- The arm of a toy grabber: it joins handle and hand, and a pull rod runs inside it.
- Datum: the arm's lower end, y = 0, on its centreline.
- Both ends sit in sockets 23 wide and 11.4 high with 4.4 mm corners. The sockets' end walls are at y = -0.4 and 263.4.
- Screw posts cross the arm at y = 10, 30 and 252. From the front come posts of 4.6 mm, from the back bosses of 8 mm. They meet 3 mm behind the mid-plane.
- The rod, 1.8 mm thick, runs 3.8 mm to the right of the centreline and must move freely.
- Squeezing puts the arm under 100 N of compression; the safety test pulls it with 70 N.
- A child holds and knocks it, with damp hands. 200,000 a year.

One section over 263 mm suits an extrusion; a moulded tube would need a core of that length. Rigid PVC extrudes cleanly and doesn't mind damp hands. The lengths are sawn and then drilled in a jig, because the hole spacing sets the distance between handle and hand.

The outside is 23 x 11.5 mm, 0.1 mm more than the sockets' height, so the shells grip it. The wall is an even 1.2 mm. Between the holes that gives about 70 mm² of section, and 100/70 = 1.4 MPa in compression. The holes matter more: if one post took everything on the front wall, the bearing stress would be 100/(4.6 x 1.2) = 18 MPa, which PVC bears.

The front holes are 5.1 mm and the back ones 8.5 mm, each at least 0.3 mm over its drafted post or boss. Two shallow flutes, 0.8 mm deep, run along each broad side. The wall follows them inside, so it stays even.

CAD program (FreeCAD, mm):

```python
"""Shaft."""

import FreeCAD as App
import Part
from FreeCAD import Vector

SHAFT_W, SHAFT_H, SHAFT_R = 23, 11.5, 4.4
SHAFT_FROM = 97
SHAFT_TO = 360
SHAFT_WALL = 1.2
FLUTE_X, FLUTE_R, FLUTE_DEPTH = 5.5, 1.6, 0.8
NECK_RING = (0, 107)
NECK_GROOVES = (115, 123, 131)
NECK_SCREWS = [NECK_RING, (0, sum(NECK_GROOVES[1:]) / 2)]  # through the shaft
KNUCKLE_Y = 424
WRIST_SCREW = (0, -75)
SHAFT_HOLES = [*(y - SHAFT_FROM for _, y in NECK_SCREWS), KNUCKLE_Y + WRIST_SCREW[1] - SHAFT_FROM]
SHAFT_POST_HOLE, SHAFT_BOSS_HOLE = 5.1, 8.5


def shaft_bar(inset=0):
    """The fluted bar, with its outline moved inward by inset."""
    length = SHAFT_TO - SHAFT_FROM
    width, height = SHAFT_W - 2 * inset, SHAFT_H - 2 * inset
    flute_z = SHAFT_H / 2 + FLUTE_R - FLUTE_DEPTH
    flutes = [
        Part.makeCylinder(FLUTE_R + inset, length, Vector(x, 0, z), Vector(0, 1, 0))
        for x in (-FLUTE_X, FLUTE_X)
        for z in (-flute_z, flute_z)
    ]
    bar = Part.makeBox(width, length, height, Vector(-width / 2, 0, -height / 2))
    long_edges = [e for e in bar.Edges if abs(e.tangentAt(e.FirstParameter).y) > 0.99]
    return bar.makeFillet(SHAFT_R - inset, long_edges).cut(flutes)


post_holes = [
    Part.makeCylinder(SHAFT_POST_HOLE / 2, 2 * SHAFT_H, Vector(0, y, -SHAFT_H))
    for y in SHAFT_HOLES
]
boss_holes = [
    Part.makeCylinder(SHAFT_BOSS_HOLE / 2, SHAFT_H, Vector(0, y, -SHAFT_H))
    for y in SHAFT_HOLES
]

shaft = shaft_bar().cut(shaft_bar(SHAFT_WALL)).cut(post_holes).cut(boss_holes)

result = shaft
Part.show(result)
```
